Needed: 400,000 a year of a connecting piece that lets a toy crab's leg open and close its claw. One end turns on the leg, the other on the claw, once per step.

Distances along the piece are from the leg's pin, depths from the leg's front face:
- Leg's pin: 3.0 mm, with a 4.9 mm head whose underside is at depth 5.7.
- Claw's pin: 21.0 mm away, 3.0 mm, rising from a collar that ends at depth 0. Its springy oval bulb, 3.8 mm wide, fills depths 4.0 to 5.5 and has to retain the piece.
- Other models in the kit need a further pin place 15.6 mm from the leg's pin.
- Load: 2.6 N along the piece if a child holds the claw.
- It must come off and go on again by hand.

At 2.6 N strength hardly matters; the depths set this piece. A thickness of 5.2 mm leaves 0.3 mm behind it and 0.2 mm under the leg pin's head, so it turns freely without rattling far.

All three holes are 3.2 mm for 3.0 mm pins. Each opens to 4.2 mm for the front 1.7 mm. At the claw's end that step lies at depth 3.8, just under the bulb at 4.0, so the bulb opens behind it, holds the link, and ends flush with its face. Giving every hole the same step lets the link go on either way round.

The ends have a 3.05 mm radius at the back. With the draft, this leaves about 0.9 mm of plastic round their counterbores, and about 0.5 mm at the rounded front edge. The sides swell to 7 mm in the middle.

ABS, injection moulded flat. A pocket from the back leaves 1.4 mm of face between the first two holes, which avoids a thick lump that would sink.

The model, in build123d:

```python
"""Link. x runs from the leg's pin to the claw's; z runs forward from the link's back, which lies at depth 0.3."""

import math
from build123d import *

THICK = 5.2  # legs, links, jaws, cranks, side plates and U-frames
HOLE = 3.2
MOUTH, MOUTH_DEPTH = 4.2, 1.7  # counterbore that takes a barb
EYE_R = 3.05  # plastic round a hole
DRAFT = 1.0
EDGE_R = 0.4
LINK_LENGTH, LINK_SPARE = 21.0, 5.4


def polar(radius, angle, start=(0, 0)):
    return (start[0] + radius * math.cos(math.radians(angle)), start[1] + radius * math.sin(math.radians(angle)))


CUT = Mode.SUBTRACT


def profile(points, plane=Plane.XY):
    """A closed outline through the points, on a plane."""
    turning = sum(a[0] * b[1] - b[0] * a[1] for a, b in zip(points, points[1:] + points[:1]))
    with BuildSketch(plane) as outline:
        Polygon(*(points if turning > 0 else points[::-1]), align=None)
    return outline.sketch


def box_outline(x0, x1, y0, y1, plane=Plane.XY):
    return profile([(x0, y0), (x1, y0), (x1, y1), (x0, y1)], plane)


def pin_holes(places, mouth_depth=MOUTH_DEPTH):
    """The kit's counterbored holes, through a flat piece."""
    with Locations(*[(x, y, THICK) for x, y in places]):
        CounterBoreHole(HOLE / 2, MOUTH / 2, mouth_depth, THICK)


def top_outline(part):
    return part.faces().sort_by(Axis.Z)[-1].outer_wire().edges()


with BuildPart() as link:
    with BuildSketch():
        with BuildLine():
            splay = 5
            for side in (-1, 1):
                ThreePointArc(polar(EYE_R, side * (90 + splay)), (LINK_LENGTH / 2, side * 3.5), polar(EYE_R, side * (90 - splay), (LINK_LENGTH, 0)))
            CenterArc((0, 0), EYE_R, 90 + splay, 180 - 2 * splay)
            CenterArc((LINK_LENGTH, 0), EYE_R, splay - 90, 180 - 2 * splay)
        make_face()
    extrude(amount=THICK, taper=DRAFT)
    fillet(top_outline(link), EDGE_R)
    pin_holes([(0, 0), (LINK_LENGTH - LINK_SPARE, 0), (LINK_LENGTH, 0)])
    # Coring, from the back
    extrude(box_outline(3.2, LINK_LENGTH - LINK_SPARE - 3.2, -2.1, 2.1), THICK - 1.4, taper=DRAFT, mode=CUT)

result = link.part
```
